Between two guide rollers the upper run of a small robot's ribbed belt is free over some 80 mm, and this part keeps it from flapping inward without dragging on it in normal running. It sits on a fixed hexagonal spacer, 8 mm across flats with one pair of flats parallel to the belt and an M3 thread square through them at the belt's centreline; from the spacer's axis the rib tips pass 8.5 mm above, and the 14 mm rollers have their centres 49 mm ahead and 32 mm behind, both 1.5 mm above. The belt is 28.1 mm wide, runs at 0.32 m/s and touches only lightly and now and then; the side plates stand 4 and 6 mm beyond its edges, dust and water get in, and 40 are needed a year.

Contact is light and brief, so powder-printed PA12 will do, and the hexagonal hole comes with the print.

The skid is 15 mm high, so its top lies 7.5 mm above the spacer's axis and 1 mm below the ribs. The belt runs free and touches only when it swings.

The spacer is nearer the rear roller, so the skid reaches 35 mm ahead and only 15 mm behind. That leaves 7 and 10 mm to the rollers. Its ends are full half-rounds, which lets the ribs slide on without catching. It is as wide as the belt, with 2 mm radii along the sides.

The hole is 8.5 mm across flats and set 0.25 mm high. An M3 screw from below pulls its lower flat against the spacer, which fixes the height and stops the skid from turning.

The model, in CadQuery:

```python
"""Belt skid. Lies under the upper run, between two guide rollers; x runs along the belt."""

import math

import cadquery as cq

CLEAR = {2: 2.4, 3: 3.4, 4: 4.5, 5: 5.5}  # ISO 273 medium
RIBS = 12
RIB_PITCH = 2.34
BELT_W = RIBS * RIB_PITCH
SPACER_AF = 8
SKID_FROM = -15
SKID_TO = 35
SKID_H = 15
SKID_EDGE = 2
SKID_PLAY = 0.5

skid = (
    cq.Workplane("XY")
    .center((SKID_FROM + SKID_TO) / 2, 0)
    .slot2D(SKID_TO - SKID_FROM, SKID_H)
    .extrude(BELT_W / 2, both=True)
    .faces("|Z")
    .edges()
    .fillet(SKID_EDGE)
)
skid = skid.cut(
    cq.Workplane("XY")
    .center(0, SKID_PLAY / 2)
    .polygon(6, (SPACER_AF + SKID_PLAY) / math.cos(math.pi / 6))
    .extrude(BELT_W, both=True)
)
skid = skid.cut(cq.Workplane("XZ").circle(CLEAR[3] / 2).extrude(SKID_H))

result = skid
```
